- Job: front or rear wall of a welded, dry switchgear tank that hangs outdoors on a pole. It helps carry a lid with about 145 kg on it, and must not drum when the breaker switches.
- Datum: middle of the bottom edge, outer face.
- Side walls butt against its back; their outer faces are 520 mm apart.
- A bolting rim lies on its top edge, 363 mm up. M8 bolts with 16 mm washers hang 13 mm in front of the outer face, at 92 and 275 mm either side of the middle.
- Inside, 30 mm up, the edge of an insulating barrier stands 8 mm behind the outer face.
- Outside, a control box hangs 28 mm in front of the upper half.
- Its side and bottom edges are the tank's bare corners, which hands meet.
- The deburring drum takes pieces up to 300 mm.
- 3,000 a year.

The wall is a large panel with little load, so stiffness decides, not strength. Mild steel sheet of 3.04 mm welds and paints easily. A pressed rib stiffens it without added pieces or welds.

The rib is a rectangle with a leg toward each corner, so it crosses the panel both ways. It stands 7.5 mm proud and points outward: inside, the barrier leaves only about 5 mm. In front, 20 mm remain to the box.

The leg tips lie 178 mm from the middle, between the rim bolts at 92 and 275, so washers and spanner stay clear. The flanks slope at 48° with rounded crown and root, which lets the sheet draw without tearing. All four edges stay flat for welding.

At 520 mm the wall is too long for the drum. Its two side edges and bottom edge therefore get a 0.3 mm break, brushed by hand. The top edge disappears under the rim and needs none.

CAD program (CadQuery, mm):

```python
"""Tank end. Its outer edges are the tank's corners."""

from math import atan2, cos, degrees, radians, sin, tan
import cadquery as cq

WALL = 3.04
EDGE_BREAK = 0.3  # pieces that are too long or too limp for the tumbler have their cut edges brushed
TANK_X = 260
TANK_Z = 40
RIM_Z = 403
RIB_R, RIB_H, RIB_Z, RIB_SLOPE, RIB_CROWN, RIB_ROOT = 11, 7.5, 228, 48, 8.5, 4
RIB_END = ((78, 51), (178, 157))


def polar(r, angle, about=(0, 0)):
    return about[0] + r * cos(radians(angle)), about[1] + r * sin(radians(angle))


def heading(a, b):
    return degrees(atan2(b[1] - a[1], b[0] - a[0]))


def star(rib, r, z):
    """Outline of a rectangle with a round-ended arm at each corner."""
    (cx, cy), tip = rib
    way = heading(*rib)
    corner = [
        (cx + r, cy - r * tan(radians(45 - way / 2))),
        polar(r, way - 90, tip),
        polar(r, way, tip),
        polar(r, way + 90, tip),
        (cx - r * tan(radians(way / 2)), cy + r),
    ]
    sketch = cq.Workplane("XY", origin=(0, 0, z)).moveTo(corner[0][0], -corner[0][1])
    for sx, sy in ((1, 1), (-1, 1), (-1, -1), (1, -1)):
        points = [(sx * x, sy * y) for x, y in corner][:: sx * sy]
        sketch = (
            sketch.lineTo(*points[0])
            .lineTo(*points[1])
            .threePointArc(points[2], points[3])
            .lineTo(*points[4])
        )
    outline = sketch.close().val()
    inner = [v for v in outline.Vertices() if abs(v.X) < cx + 2 * r]
    return outline.fillet2D(2 * RIB_R - r, inner)


def ribbed_slab(width, rib, inset):
    """A slab whose face, with the rib, lies so far behind the wall's outside."""
    (cx, cy), (tx, ty) = rib
    r = RIB_R - inset * tan(radians(RIB_SLOPE / 2))
    run = RIB_H / tan(radians(RIB_SLOPE))
    ridge = (
        cq.Workplane("XY", origin=(0, 0, -inset))
        .add(star(rib, r, -inset))
        .toPending()
        .extrude(RIB_H, taper=90 - RIB_SLOPE)
    )
    opening = (
        cq.Sketch()
        .rect(2 * (cx - r + run), 2 * (cy - r + run))
        .vertices()
        .fillet(1.5 * RIB_R - r + run)
    )
    pocket = (
        cq.Workplane(cq.Plane((0, 0, RIB_H - inset), (1, 0, 0), (0, 0, -1)))
        .placeSketch(opening)
        .extrude(RIB_H, taper=90 - RIB_SLOPE)
    )
    root = cq.selectors.BoxSelector(
        (-tx - r, -ty - r, -inset - 0.01), (tx + r, ty + r, -inset + 0.01)
    )
    return (
        cq.Workplane("XY")
        .box(width, RIM_Z - TANK_Z, 2 * WALL, centered=(True, True, False))
        .translate((0, (TANK_Z + RIM_Z) / 2 - RIB_Z, -inset - 2 * WALL))
        .union(ridge.cut(pocket))
        .faces(">Z")
        .edges()
        .fillet(RIB_CROWN - inset)
        .edges(root)
        .fillet(RIB_ROOT + inset)
    )


def tank_wall(width, rib):
    """Origin in the middle of the rib, on the outer face."""
    return ribbed_slab(width, rib, 0).cut(ribbed_slab(width, rib, WALL))


result = (
    tank_wall(2 * TANK_X, RIB_END)
    .faces("<X or >X or <Y")
    .edges(">Z")
    .chamfer(EDGE_BREAK)
)
```
